- Closes the tray side of a delivery robot's right pillar and hides its cables. Datum: centre of the base; x left, y rearward, z from the ground.
- Load space begins at x −202. The pillar's two profiles have their faces at x −212.
- Outer cover: rim at x −215.5, following the pillar's outline; six bosses for 3.5 mm screws at x −224, (y, z) −105 and 95, 360; −12 and 138, 678; 25 and 175, 853.
- Tray supports: 10 mm metal spacers run from x −202 to the profiles at (y, z) −51 and 39, 356; −13 and 77, 531; 24 and 114, 706; 61 and 151, 881. They carry 10 kg a tray; the cover must not. The tray brackets, 166 mm long and 24 mm high, are clamped on the spacers' ends at x −202, from 17 mm below the spacers' middles to 7 mm above.
- Deck below: top at z 336.
- Head above: side at x −208, underside z 1058. An 84 mm wide bracket and a cable bundle cross into it about y 139.
- Food spills and disinfectant. 2,000 a year.

This is a shallow tray of a part with many holes and bosses, so I mould it in black PC-ABS, 3 mm thick. The face lies on x −202 and the rim ends at x −214.5, 1 mm short of the outer cover.

The spacers must stay clamped metal to metal. They pass through 12 mm holes with collars behind, 16 mm across, which keep the tray load off the plastic. The collars end at x −211.7, so from the face to their ends is 9.7 mm, 0.3 mm less than the spacers' length. At the full 10 mm, a cover moulded 0.1 mm too thick would be clamped in their place and creep loose. The holes leave 1 mm round a spacer, so the distance between the outer rows may be 2 mm out. Over these 525 mm a moulding spread of 0.1% takes 0.5 mm, and 20 K of warmth another 0.5 mm, as PC-ABS grows about 0.05 mm per metre and kelvin more than the aluminium profiles. Holes of 10.5 mm would allow only 0.5 mm in all. The tray brackets reach 7 mm above the spacers' middles and so cover the holes, which are 6.2 mm in radius at the face.

The six joining screws sit in deep wells that reach through to the outer cover's bosses. Their heads are sunk out of the load space, and they pull the two covers together round the pillar. But the wells open to the load space, 9 mm wide and 19.5 mm deep, where spills would lodge and no cloth reaches. So I close each with a soft tapered plug of silicone, 10 mm long and 9.4 mm across at its outer end, 0.2 mm more than the well's mouth. It is pressed in flush with the face once the screws are tight, and a hook pulls it out for repairs.

At the top, the cables turn into the head where there is no depth left. A round blister of 36 mm radius covers them, with an opening 88 mm wide for the bracket. It starts at about z 1028, above most of the load. The lower end is cut 1 mm above the deck.

The part in CadQuery (millimetres), without the six plugs, which are pieces of their own:

```python
"""Right inner cover."""

import math
import cadquery as cq

WALL, SEAM = 3, 1
DRAFT = 1
RIM_DRAFT = 3
GAP_X = 202  # half the load space between the pillars
SEAM_X = 215  # where black meets white
BLACK_X = SEAM_X - SEAM / 2
EDGE_R = 5
SIDE_OUTLINE = [(-128, 22, 45), (176, 22, 25), (203, 110, 300), (213, 245, 130), (124, 378, 130), (252, 1118, 35), (39, 1063, 85), (-190, 312, 250), (-164, 115, 300)]
WELL_D, WELL_WALL = 8.5, 2.5
TAPPING_CLEAR = 3.9
SPRUE_DRILL, SPRUE_CUT = 5, 0.3  # a sprue is drilled off this deep into the hidden face
INNER_SPRUE = (GAP_X + WALL, 68, 700)
COWL_R, COWL_AT = 36, (214, 1062)  # x, z
DECK_TOP = 336
LEAN, UPRIGHT_AT, UPRIGHT_PITCH = 12, (8, 420), 90  # the middle of a pair passes through this y, z
UPRIGHT_X = 212
NECK_TOE_X = 180
NECK_W = 84
NECK_SCREW_Z = (1035, 1000)
TRAY_FIRST, TRAY_PITCH = 350, 175
TRAY_Z = [TRAY_FIRST + k * TRAY_PITCH for k in range(4)]  # top of each pad
LEDGE_SCREW_UP = 6
SPACER_D = 10
SPACER_PLAY, COLLAR_SHORT = 1, 0.3  # room round a spacer; its collar ends short of the profile, so that only metal is clamped
COVER_SCREW_ROWS = [(TRAY_Z[0] + 10, 200), (TRAY_Z[2] - 22, 150), (TRAY_Z[3] - 22, 150)]  # z, pitch: clear of the tray brackets
HEAD_HALF = 208
CHIN_Z = 1058


def tan(degrees):
    return math.tan(math.radians(degrees))


def pillar_y(z):
    """The middle between a pillar's two uprights at that height."""
    return UPRIGHT_AT[0] + (z - UPRIGHT_AT[1]) * tan(LEAN)


def upright_spots(heights, pitch=UPRIGHT_PITCH):
    return [(pillar_y(z) + way * pitch / 2, z) for z in heights for way in (-1, 1)]


NECK_Y = pillar_y(NECK_SCREW_Z[0])
LEDGE_SCREW_Z = [z + LEDGE_SCREW_UP for z in TRAY_Z]
COVER_JOINT_X = UPRIGHT_X + 12
COVER_SCREWS = [at for z, pitch in COVER_SCREW_ROWS for at in upright_spots([z], pitch)]


def rounded(corners, x, inset=0):
    """A wire at x through corners (y, z, radius), counter-clockwise, drawn in by inset."""
    points, arcs = [cq.Vector(*c[:2]) for c in corners], []
    for k, (p, corner) in enumerate(zip(points, corners)):
        a, b = (p - points[k - 1]).normalized(), (points[(k + 1) % len(points)] - p).normalized()
        turn = math.atan2(a.cross(b).z, a.dot(b))
        p = p + cq.Vector(-a.y - b.y, a.x + b.x) * (inset / (1 + a.dot(b)))
        r = max(corner[2] - math.copysign(1, turn) * inset, 0.5) if len(corner) > 2 else 0
        run = r * math.tan(abs(turn) / 2)
        arcs.append((p - a * run, p + (b - a).normalized() * (r / math.cos(turn / 2) - r), p + b * run))
    outline = cq.Workplane("YZ", origin=(x, 0, 0)).moveTo(arcs[-1][2].x, arcs[-1][2].y)
    for start, middle, end in arcs:
        outline = outline.lineTo(start.x, start.y)
        if start != end:
            outline = outline.threePointArc((middle.x, middle.y), (end.x, end.y))
    return outline.close().val()


def oblong(width, height, y, z):
    return [(y + a * width / 2, z + b * height / 2) for a, b in ((-1, -1), (1, -1), (1, 1), (-1, 1))]


def drafted(corners, start, end, inset=0, draft=DRAFT):
    """A prism over the outline that narrows from start to end."""
    rings = [rounded(corners, x, inset + abs(x - start) * tan(draft)) for x in (start, end)]
    return cq.Workplane(obj=cq.Solid.makeLoft(rings, True))


def pegs(spots, x, d, length):
    """Rounds of diameter d at x, that widen towards the load space."""
    peg = cq.Solid.makeCone(d / 2, d / 2 + length * tan(DRAFT), length, cq.Vector(0, 0, 0), cq.Vector(0, 0, -1))
    return cq.Workplane("YZ", origin=(x, 0, 0)).pushPoints(spots).eachpoint(lambda at: peg.moved(at), True)


def sprue_mark():
    """What the drill leaves where it takes a sprue off."""
    x, y, z = INNER_SPRUE
    floor, r = x - SPRUE_CUT, SPRUE_DRILL / 2
    return (
        cq.Workplane("XY", origin=(0, y, z))
        .polyline([(floor - r / tan(118 / 2), 0), (floor, r), (floor + 2, r), (floor + 2, 0)])
        .close()
        .revolve(360, (0, 0), (1, 0))
    )


def past(inset):
    """How far a shell's room runs on beyond its open side."""
    return 2 if inset else 0


def inner_body(inset=0):
    head = drafted(oblong(400, 200, NECK_Y, CHIN_Z + 99.6), HEAD_HALF + SEAM + inset, 170, -inset, -DRAFT)
    return (
        drafted(SIDE_OUTLINE, BLACK_X + past(inset), GAP_X + inset, inset, RIM_DRAFT)
        .faces("<X")
        .edges()
        .fillet(EDGE_R - inset)
        .union(cowl(inset))
        .cut(head)  # the head sits here
    )


def cowl(inset):
    """The blister under the head that covers the cables."""
    beyond = cq.Workplane("YZ", origin=(GAP_X + WALL + 2, NECK_Y, COWL_AT[1])).rect(3 * COWL_R, 3 * COWL_R).extrude(2 * COWL_R)
    return cq.Workplane("XY", origin=(COWL_AT[0], NECK_Y, COWL_AT[1])).sphere(COWL_R - inset).cut(beyond)


def neck_way():
    """The opening in an inner cover for the head bracket and the cables."""
    bracket = drafted(oblong(NECK_W + 4, 12, NECK_Y, CHIN_Z - 0.5), GAP_X + WALL - 0.5, 220, 0, -RIM_DRAFT)
    return bracket.union(drafted(oblong(24, 8, NECK_Y, CHIN_Z - 1), NECK_TOE_X + 5, 210, 0, -RIM_DRAFT))


below_end = (
    cq.Workplane(cq.Plane(origin=(GAP_X, 0, DECK_TOP + SEAM), xDir=(0, 1, 0), normal=(tan(DRAFT), 0, 1)))
    .rect(1000, 1000)
    .extrude(-500)
)
cover = inner_body().cut(inner_body(WALL)).cut(below_end)

# Seats for the joining screws. A soft plug closes each.
well_length = COVER_JOINT_X - GAP_X - 1
spacer_spots = upright_spots(LEDGE_SCREW_Z)
cover = (
    cover.union(pegs(COVER_SCREWS, COVER_JOINT_X, WELL_D + 2 * WELL_WALL, well_length))
    .union(pegs(spacer_spots, UPRIGHT_X - COLLAR_SHORT, SPACER_D + 2 * SPACER_PLAY + 4, 8))
    .cut(pegs(COVER_SCREWS, COVER_JOINT_X - WELL_WALL, WELL_D, well_length))
    .cut(pegs(COVER_SCREWS, COVER_JOINT_X + 0.5, TAPPING_CLEAR, WALL + 1))
    .cut(pegs(spacer_spots, UPRIGHT_X + 0.5, SPACER_D + 2 * SPACER_PLAY, 12))
    .cut(neck_way())
    .cut(sprue_mark())
)

result = cover.mirror("YZ")
```
